A pool robot's sealed motor case is open below. This part closes it and carries what lies inside. Origin: middle of the opening, on the sealing face; x along it, z up.

- Opening 134 × 71 mm, roof at z 62. A 2.5 mm O-ring lies in the case's face, on a path of 140.4 × 77.4.
- Case screws, 3.5 mm: x ±18.5 and ±55.5 at y ±44.4; x ±75.9 at y 30.5, 3 and −37.5.
- Chassis bosses at x ±37, y ±44.4, z −3; 3.9 mm screws pass through into the case.
- Gear motor, 36 mm across: axis along x at y 13.5, z 31.9; front face x 38, boss 22 mm, four M3 on 28 mm. Its can ends at x −58.5. Peak torque 1.5 N m, tooth force 106 N at x 48.
- Circuit board 78 × 62, holes 70 × 54, centre x −6, y −0.5, underside z 6.
- Water at 0.2 bar outside.
- 30,000 a year.

Motor and board can be fitted and wired in the open if the cover carries both, so lid, bracket and posts are one PP-GF30 moulding.

The plate is 3 mm thick, as the chassis bosses require. Under 0.2 bar, a plate 71 mm wide sees about 0.6 × 0.02 × 71² ÷ 3² = 7 MPa. A rim 7 mm high, with 0.1 mm of play, centres it in the case and stiffens it just inside the O-ring. The rim's top edge is bevelled to find the opening. Eighteen holes take the screws round the seal.

The gear motor bolts to an upright bracket 3 mm thick. Its torque puts 1.5 ÷ (4 × 0.014) = 27 N on each screw, and two gussets brace the bracket against the tooth force. A low cradle at x −50 supports the motor's long tail. The bracket's holes run along x, so slides form them. Four posts hold the board 6 mm above the plate, under the motor.

The part in CadQuery (millimetres):

```python
"""Motor base. Shuts the motor case, and carries the traction motor and the main board. Its rim centres it in the case and keeps it flat on the O-ring.
Drawn where it lies in the robot: the middle of the case's opening, on the sealing face, is at (0, -78.5, 23)."""

import math
import cadquery as cq

DRAFT = 1
FINE = 0.6
SIDES = (-1, 1)
WHEELBASE = 246
REAR_R, FRONT_R = 49.2, 43.5  # inside of the track
BELT = 4
LUG = 3
REAR_Z = REAR_R + BELT + LUG
RAKE = math.degrees(math.asin((REAR_R - FRONT_R) / WHEELBASE))
DRIVE_M, PINION_Z, REAR_RING_Z = 2, 12, 40
MOTOR_M, MOTOR_Z = 1.5, 20
SHAFT_S = DRIVE_M * (REAR_RING_Z - PINION_Z) / 2
MOTOR_S = SHAFT_S + MOTOR_M * MOTOR_Z
BLOCK_W, BLOCK_D, BLOCK_Y, BLOCK_WALL = 140, 77, -78.5, 3
BASE_Z = 20
FLANGE = 10
BOSS_OUT = 5.9  # from the case's wall to its screws
BLOCK_MOUNTS = [(s * 37, BLOCK_Y + e * (BLOCK_D / 2 + BOSS_OUT)) for s in SIDES for e in SIDES]
BLOCK_SCREWS = [(x * k / 2, y) for x, y in BLOCK_MOUNTS for k in (1, 3)] + [(s * (BLOCK_W / 2 + BOSS_OUT), y) for s in SIDES for y in (-48, -75.5, -116)]
PILOT_H, PILOT_WALL, PILOT_PLAY = 7, 2.4, 0.1
MOTOR_FACE_X, CRADLE_X, CRADLE_Z = 38, -50, 38.5
GEARBOX_D = 36
GEARBOX_BOSS = 22
MOTOR_PCD = 28
MAIN_BOARD_AT = (-6, -79, 29)
MAIN_HOLES = [(s * 35, e * 27) for s in SIDES for e in SIDES]


def lean(length, draft=DRAFT):
    return abs(length) * math.tan(math.radians(draft))


def on_line(s):
    """y and z of the axis that lies s ahead of the rear axle."""
    return -WHEELBASE / 2 + s * math.cos(math.radians(RAKE)), REAR_Z - s * math.sin(math.radians(RAKE))


def peg(d, z0, z1, draft=DRAFT):
    """A round boss or hole, d across at z0, that narrows toward z1."""
    return cq.Solid.makeCone(
        d / 2, d / 2 - lean(z1 - z0, draft), abs(z1 - z0), cq.Vector(0, 0, z0), cq.Vector(0, 0, math.copysign(1, z1 - z0))
    )


def frame(w, d, r, z, x=0, y=0):
    """A rectangle with round corners at height z."""
    sketch = cq.Sketch().rect(w, d)
    if r:
        sketch = sketch.vertices().fillet(r).reset()
    return sketch.moved(cq.Location(cq.Vector(x, y, z)))


def loft(bottom, top):
    return cq.Workplane("XY").placeSketch(bottom, top).loft(ruled=True)


def pad(w, d, r, z0, z1, draft=DRAFT):
    """A block or pocket with round corners, w by d at z0, that narrows toward z1."""
    less = lean(z1 - z0, draft)
    return loft(frame(w, d, r, z0), frame(w - 2 * less, d - 2 * less, r and max(r - less, 0.3), z1))


top = BASE_Z + BLOCK_WALL
(y, z), r = on_line(MOTOR_S), GEARBOX_D / 2 + 0.2
w, d, corner = (size - 2 * (BLOCK_WALL + PILOT_PLAY) for size in (BLOCK_W, BLOCK_D, 18))

base = (
    cq.Workplane("XY", origin=(0, BLOCK_Y, BASE_Z))
    .rect(BLOCK_W + 2 * FLANGE, BLOCK_D + 2 * FLANGE)
    .extrude(BLOCK_WALL)
    .edges("|Z")
    .fillet(9)
    .union(pad(w, d, corner / 2, top, top + PILOT_H - 1).translate((0, BLOCK_Y, 0)))
    .union(pad(w - 0.21, d - 0.21, corner / 2 - 0.1, top + PILOT_H - 1, top + PILOT_H, 35).translate((0, BLOCK_Y, 0)))
    .cut(pad(w - 2 * PILOT_WALL, d - 2 * PILOT_WALL, corner / 2 - PILOT_WALL, top + PILOT_H, top).translate((0, BLOCK_Y, 0)))
)

motor_wall = (
    cq.Workplane("YZ", origin=(MOTOR_FACE_X, 0, 0))
    .moveTo(y - r - 0.2, CRADLE_Z)
    .lineTo(y - r, z)
    .threePointArc((y, z + r), (y + r, z))
    .lineTo(y + r + 0.2, CRADLE_Z)
    .close()
    .extrude(3)
)
base = (
    base.union(motor_wall)
    .union(loft(frame(3.5, 2 * r + 0.8, 0, top - 1, MOTOR_FACE_X + 1.5, y), frame(3, 2 * r + 0.4, 0, CRADLE_Z, MOTOR_FACE_X + 1.5, y)))
    .union(pad(3, 20, 0, top - 1, CRADLE_Z - 0.1).translate((CRADLE_X, y, 0)))
)
for e in SIDES:
    base = base.union(
        loft(frame(22, 2.4, 0, top - 1, MOTOR_FACE_X + 12, y + e * 14), frame(3, 1.9, 0, z - 19, MOTOR_FACE_X + 2.5, y + e * 14))
    )

rake = math.radians(RAKE)
motor_face = cq.Plane(origin=(MOTOR_FACE_X, y, z), xDir=(0, math.cos(rake), -math.sin(rake)), normal=(1, 0, 0))
base = (
    base.cut(cq.Workplane(motor_face).circle((GEARBOX_BOSS + 0.1) / 2).extrude(3))
    .cut(cq.Workplane("YZ", origin=(CRADLE_X - 3, y, z)).circle((GEARBOX_D + 0.1) / 2).extrude(6))
    .cut(cq.Workplane(motor_face).polarArray(MOTOR_PCD / 2, 45, 360, 4).circle(3.3 / 2).extrude(3))
)

board = cq.Workplane("XY").pushPoints([(MAIN_BOARD_AT[0] + px, MAIN_BOARD_AT[1] + py) for px, py in MAIN_HOLES])
posts = board.eachpoint(lambda loc: peg(6, top - 1, MAIN_BOARD_AT[2]).moved(loc))
post_holes = board.eachpoint(lambda loc: peg(2.4, MAIN_BOARD_AT[2], BASE_Z + 2, FINE).moved(loc))
screw_holes = (
    cq.Workplane("XY", origin=(0, 0, BASE_Z))
    .pushPoints(BLOCK_MOUNTS + BLOCK_SCREWS)
    .circle(4.2 / 2)
    .extrude(BLOCK_WALL)
)
base = base.union(posts).cut(post_holes).cut(screw_holes)

result = base
```
